A stout coil spring stands round a damper body of only 31 mm diameter and must be kept central on it as the wheel moves. Measured down from the upper spring seat, the body is 62 mm long and the spring 96 mm at rest; the spring is 39 mm inside, of 10 mm wire. The lower seat rises 27 mm at full bump, to 69 mm from the upper one. The place is wet and muddy, at -20 to +60 °C. Each robot has two such dampers, and 120 robots are built a year.

The bare gap of 4 mm a side would let the spring wander and rub on the damper. A plain acetal sleeve fills it: it doesn't rust, and it slides against the steel coils without grease.

The bore is 30.8 mm, a 0.2 mm press on the body, so no fastener is needed. The outside is turned to 37.5 mm and swells by about 0.18 mm as the sleeve is pressed on, which leaves the coils 0.66 mm a side. At 60 mm long it covers the body to within 2 mm of its end, and stays 9 mm clear of the lower seat at full bump.

A 2 mm chamfer on the nose leads it into the coils, and a 1 mm chamfer in the other end starts it on the body. It is turned from tube, complete with its chamfers.

The model, in CadQuery:

```python
"""Spring guide. Pressed on the rear damper's body, up to its seat at z = 0; it centres the stout spring, and its nose leads into the lower coils."""

import cadquery as cq

DAMPER_D, SPRING_GUIDE_D, SPRING_GUIDE_L = 31, 37.5, 60

fit, r = DAMPER_D / 2 - 0.1, SPRING_GUIDE_D / 2
guide = (
    cq.Workplane("XZ")
    .polyline([
        (fit, -SPRING_GUIDE_L),
        (r - 2, -SPRING_GUIDE_L),
        (r, -SPRING_GUIDE_L + 2),
        (r, -0.5),
        (r - 0.5, 0),
        (fit + 1, 0),
        (fit, -1),
    ])
    .close()
    .revolve(360, (0, 0, 0), (0, 1, 0))
)

result = guide
```
